- Inner half of a standing figure's fixed right leg, foot included.
- Datum: the leg's seam plane x = 0, x outward; y forward, z from the table.
- Outer half, at x = 0: five 2.1 mm blind holes at (y, z) = (−15.6, 7.2), (28, 10.5), (−9.4, 33.5), (10.6, 33.5), (0, 49).
- Body: two half shells close round the leg's top from front and back. Their floor leaves an opening x −8.35 to 2.15, y ±5.6. Beside it the floor's underside slopes from about z 55 at x 0 down to about z 51.5 at x −8.5, and the thigh must stay clear of it. Above it the leg is held between a ledge at z 59.5 and a rib at z 62.1.
- Foot ballast: steel plate 26 x 38 x 3, centred on x 0, y 6, underside z 3.6; it must not rattle.
- Rubber pad, 1 mm thick, under the foot.
- The other leg begins beyond x −20.5.
- Load: 25 N downward. Indoors; 60,000 a year.

The leg never moves, so it needs no joint, only a shape that the body can trap. This half carries most of the peg through the body's floor, and on top of it a head 16.8 mm long. The head overhangs the opening by 2.8 mm at each end and sits with about 0.1 mm of play between ledge and rib. Its rounded ends find the way in when the body closes.

Leg and foot are one injection moulding in ABS, nominally 1.5 mm thick, which saves an ankle joint and its assembly. The seam runs down the middle, so the whole inside draws sideways. The gate is under the sole, where the pad hides it. A solid kneecap would be a block about 3.7 mm thick and 5 mm deep, more than twice the wall, and would show a sink mark. So it is cored from the seam: a pocket 2.2 mm deep, open to the knee's hollow and with its upper front edge at y 9.5, z 41.4, leaves about 1.5 mm of skin. Its roof rises toward the back, to thin the corner where kneecap and thigh meet; about 2.8 mm stays there, behind the crease. The outer half's kneecap is the same block, and its designer is asked for the same pocket, mirrored.

Five pins, 2 mm across and 2 mm long, line up the halves for gluing. Two cross ribs with slots 3.3 mm high hold the 3 mm plate, and two more ribs stop its ends; a little glue keeps it quiet. The foot stays about 2.9 mm short of the figure's middle.

The part in build123d (millimetres):

```python
"""Right leg inner."""

import math
from functools import cache
from build123d import *

THIN = 1.5  # limbs and inner parts
RIB = 1.2  # at a rib's free edge
SKIN_DRAFT = 1.5
DRAFT = 0.6  # ribs, bosses and cores
PIN_D, PIN_L = 2, 2  # locating pins
PLAY = 0.1  # between mouldings that stand still
HIP_RIB_Z, HIP_HEAD_T = 59.6, 2.4  # underside and thickness of the leg's head
PAD_T = 1
SOLE_ROWS = [(PAD_T, PAD_T, -21.3, 33.8, (16.4, 18.4), (-0.2, -0.2)), (2.4, 2.4, -22.5, 35, (17.5, 19.5), (-0.2, -0.2)), (9, 10, -22.5, 35, (17.6, 19.6), (0.2, 0.2)),
             (11.9, 13.5, -20.2, 34, (17.2, 18.8), (0.2, 0.2))]
TOE_ROWS = [SOLE_ROWS[-1], (12.7, 16.6, -18.7, 31, (16.6, 17.8), (0.2, 0.2)),
            (13.3, 18.6, -17.2, 26, (15.6, 16.2), (0.2, 0.2)), (13.8, 19.4, -14.6, 19, (12.4, 12.6), (0.2, 0.2))]
SHIN_ROWS = [(11.5, 15, -15.8, 16.2, (13.4, 14), (0, 0)), (17.3, 21.3, -15.4, 15.8, (13, 13.5), (-0.3, -0.3)), (19.5, 22.8, -16.5, 17, (14.1, 14.6), (0, 0)),
             (37.3, 37.6, -13, 14.5, (11, 12.6), (0.2, 0.2)), (41.8, 41.8, -9, 9, (8.2, 8.2), (0.2, 0.2))]
KNEE_ROWS = [(40.5, 40.5, -7.6, 7.6, (7.2, 7.2), (0, 0)), (44, 44, -7.6, 7.6, (7.2, 7.2), (0, 0))]
KNEECAP_ROWS = [(37.5, 37.5, 4, 12, (3.8, 3.8), (0, 0)), (43, 43, 4, 10.6, (3.6, 3.6), (0, 0))]
THIGH_ROWS = [(42.4, 42.4, -9.2, 8.6, (9.6, 8.3), (-0.2, -0.2)), (43.4, 46, -10.2, 10.8, (10.5, 9.3), (-0.2, -0.2)),
              (52.6, 52.6, -9.6, 10, (10.4, 7.2), (5.2, 0.2)), (54.3, 54.3, -8, 8.4, (8.4, 5.8), (4.4, 0.2))]
HIP_IN, HIP_OUT, HIP_Y, HIP_HEAD_Y = 8.2, 2, 5.5, 8.4  # the peg that enters the pelvis
HIP_HEAD_R = 0.9  # its head's round ends find the way between the ribs
LEG_ROOM_ROWS = [(2.6, 2.6, -20.8, 33.3, (15.8, 17.8), (-0.2, -0.2)), (8.5, 10, -20.9, 33.3, (16, 18), (0.2, 0.2)), (11, 15, -18.6, 30, (15.3, 16.5), (0.2, 0.2)),
                 (12, 17.4, -14.2, 22, (12.2, 12.6), (0.2, 0.2)), (13, 18.2, -14, 14.4, (11.6, 12.2), (0.2, 0.2)), (20, 23, -14, 14.4, (11.7, 12.2), (0.2, 0.2)),
                 (36.6, 36.8, -11.6, 13, (9.6, 11.2), (0.2, 0.2)), (40.4, 40.4, -7, 7, (6.4, 6.4), (0.2, 0.2))]
THIGH_ROOM_ROWS = [(39, 39, -6, 6, (5.6, 5.6), (0, 0)), (43.7, 43.9, -6, 6, (5.6, 5.6), (-0.2, -0.2)), (44.6, 46.4, -8.6, 9.2, (8.9, 7.6), (-0.2, -0.2)),
                   (52.4, 52.4, -8, 8.4, (8.6, 5.7), (4.6, 0.2))]
KNEECAP_ROOM_ROWS = [(38.2, 38.2, 4, 10, (2.2, 2.2), (0, 0)), (43, 41.4, 4, 9.5, (2.2, 2.2), (0.05, 0.05))]  # it cores the kneecap, which would sink if solid
LEG_PINS = [(-15.6, 7.2), (28, 10.5), (-9.4, 33.5), (10.6, 33.5), (0, 49)]  # y, z
ANKLE_AT, ANKLE_LEAN, ANKLE_BOSS_D = (16.2, 0, 19.4), 10, 14
ANKLE_TRIM_D = 13.4
ANKLE_PEG_D = 3
WEIGHT, WEIGHT_AT = (26, 38, 3, 5), (0, 6, 3.6)  # steel that keeps the heavy head upright: width, length, thickness, corner radius
WEIGHT_RIBS = (-6, 18)  # y of the ribs that hold it


def slope(degrees):
    return math.tan(math.radians(degrees))


def contour(corners, inset=0):
    """A closed wire in XY through corners (x, y, radius), moved inward by inset."""
    face = Face(Wire.make_polygon([c[:2] for c in corners]))
    for x, y, radius in corners:
        if radius:
            face = face.fillet_2d(radius, [face.vertices().sort_by_distance((x, y, 0))[0]])
    wire = Face(face.outer_wire()).outer_wire()
    return wire.offset_2d(-inset) if inset else wire


def stack(rows, side, grow=0, ruled=True, full=3.3):
    """The inner (side -1) or outer (1) half of a leg's body, lofted through rows of D-shaped sections that lean in from the seam."""
    sections = []
    for k, (z0, z1, y0, y1, widths, falls) in enumerate(rows):
        width, fall, half = widths[side > 0] + grow, falls[side > 0], (y1 - y0) / 2 + grow
        lift = grow * ((k == len(rows) - 1) - (k == 0))
        points = []
        for step in range(17):
            a = math.pi * step / 16
            reach = (abs(math.cos(a)) ** full + abs(math.sin(a)) ** full) ** (-1 / full)
            u, v = reach * math.sin(a), -reach * math.cos(a)
            v *= 1 - u * width * slope(SKIN_DRAFT) / half
            points.append(Vector(side * width * u, (y0 + y1) / 2 + half * v, (z0 + z1) / 2 + (z1 - z0) / 2 * v - fall * u + lift))
        sections.append(Wire([Edge.make_spline(points, parameters=list(range(17))), Edge.make_line(points[-1], points[0])]))
    return Solid.make_loft(sections, ruled)


def taper(d, start, end, draft=DRAFT):
    """A round boss or core pin, d across at start, that widens toward end by its draft."""
    way = Vector(end) - Vector(start)
    plane = Plane(start, z_dir=way)
    if not draft:
        return Solid.make_cylinder(d / 2, way.length, plane)
    return Solid.make_cone(d / 2, d / 2 + way.length * slope(draft), way.length, plane)


def blade(u, v, start, end, draft=DRAFT, radius=0):
    """A rib or core blade along one main axis, u by v at start (in the order x, y, z), that widens toward end by its draft."""
    way = Vector(end) - Vector(start)
    x_dir = (0, 1, 0) if abs(way.X) > 1e-6 else (1, 0, 0)
    sections = []
    for at, more in ((start, 0), (end, way.length * slope(draft))):
        corners = [(sx * (u / 2 + more), sy * (v / 2 + more), radius and radius + more) for sx, sy in ((1, 1), (-1, 1), (-1, -1), (1, -1))]
        sections.append(Plane(at, x_dir=x_dir, z_dir=way) * contour(corners))
    return Solid.make_loft(sections, True)


def turned(profile, plane):
    """A body of revolution from (radius, height) points, about the plane's z."""
    return plane * Solid.revolve(Face(Wire.make_polygon([(r, 0, h) for r, h in profile])), 360, Axis.Z)


def beyond(side, axis=(0, 1, 0), at=(0, 0, 0), size=400):
    """All that lies on one side of a plane."""
    return Plane(at, z_dir=Vector(axis) * side) * Solid.make_box(size, size, size / 2, Plane((-size / 2, -size / 2, 0)))


def pilot(d, mouth, floor):
    """The hole for a tapping screw or a pin: d across where that grips, with its draft."""
    return taper(d + 0.08, mouth, floor, -DRAFT)


def pin(at, way, d=PIN_D, length=PIN_L):
    """A locating pin with its lead-in."""
    return turned([(0, 0), (d / 2, 0), (d / 2, length - 0.3), (d / 2 - 0.3, length), (0, length)], Plane(at, z_dir=way))


def skin_at(body, start, way):
    """Where a line from start meets a body, and the normal there."""
    return min(body.find_intersection_points(Axis(start, way)), key=lambda hit: (hit[0] - Vector(start)).length)


ANKLE_PLANE = Plane(ANKLE_AT, x_dir=(0, 1, 0), z_dir=(1, 0, slope(ANKLE_LEAN)))


def hip_peg(side, inset=0):
    tip = side * ((HIP_OUT if side > 0 else HIP_IN) - inset)
    top = HIP_RIB_Z + 0.3 if side < 0 and not inset else HIP_RIB_Z + HIP_HEAD_T - (inset or PLAY / 2)
    return blade(2 * (HIP_Y - inset - 0.1), top - 48, (tip, 0, (top + 48) / 2), (0, 0, (top + 48) / 2))


@cache
def leg_room(side, grow=0):
    with BuildPart() as room:
        add([stack(LEG_ROOM_ROWS, side, grow), stack(THIGH_ROOM_ROWS, side, grow), stack(KNEECAP_ROOM_ROWS, side, grow, full=6)])
        if side < 0:
            add(hip_peg(side, THIN - grow))
    return room.part


@cache
def make_leg(side):
    far = side * 22
    with BuildPart() as room:
        add(leg_room(side))
        ribs = [taper(PIN_D + (2.2 if side > 0 else 0.6), (0, y, z), (far, y, z)) for y, z in LEG_PINS]
        for y in WEIGHT_RIBS:  # cross ribs that hold the weight
            ribs.append(blade(RIB, 8.4, (0, y, 4.2), (far, y, 4.2)))
        for s in (1, -1):  # and its end stops
            y = WEIGHT_AT[1] + s * (WEIGHT[1] / 2 + 0.45 + RIB / 2)
            ribs.append(blade(RIB, 5.2, (0, y, 2.6), (far, y, 2.6)))
        add(ribs, mode=Mode.SUBTRACT)
    with BuildPart() as leg:
        add(stack(SOLE_ROWS, side))
        add(stack(TOE_ROWS, side, ruled=False))
        for rows in (SHIN_ROWS, KNEE_ROWS, KNEECAP_ROWS, THIGH_ROWS):
            add(stack(rows, side, full=6 if rows is KNEECAP_ROWS else 3.3))
        add(hip_peg(side))
        if side < 0:
            z = HIP_RIB_Z + HIP_HEAD_T / 2
            add(blade(2 * HIP_HEAD_Y, HIP_HEAD_T - 0.15, (-HIP_IN, 0, z), (0, 0, z), 0.5, HIP_HEAD_R))
        else:
            x, _, z = ANKLE_AT
            outside = beyond(1, ANKLE_PLANE.z_dir, ANKLE_AT)
            add(taper(ANKLE_BOSS_D, (x + 3, 0, z), (x - 5, 0, z), 2) - outside)
            add(taper(ANKLE_TRIM_D + 2 * PLAY, (x - 2, 0, z), (x + 6, 0, z), 1) & outside, mode=Mode.SUBTRACT)  # the trim sinks into the foot
        add(room.part, mode=Mode.SUBTRACT)
        z = WEIGHT_AT[2] + WEIGHT[2] / 2 + 0.15
        add([blade(4, WEIGHT[2] + 0.3, (side * (WEIGHT[0] / 2 + 2 * PLAY), y, z), (0, y, z), 0.5) for y in WEIGHT_RIBS], mode=Mode.SUBTRACT)
        if side > 0:
            walls = [skin_at(leg_room(side), (far, y, z), (-1, 0, 0))[0].X for y, z in LEG_PINS]
            add([pilot(PIN_D + PLAY, (0, y, z), (x - 0.8, y, z)) for x, (y, z) in zip(walls, LEG_PINS)], mode=Mode.SUBTRACT)
            add(taper(ANKLE_PEG_D + 2 * PLAY, (9, 0, ANKLE_AT[2]), (far, 0, ANKLE_AT[2]), 0), mode=Mode.SUBTRACT)
        else:
            add([pin((0, y, z), (1, 0, 0)) for y, z in LEG_PINS])
    return leg.part


result = make_leg(-1)
```
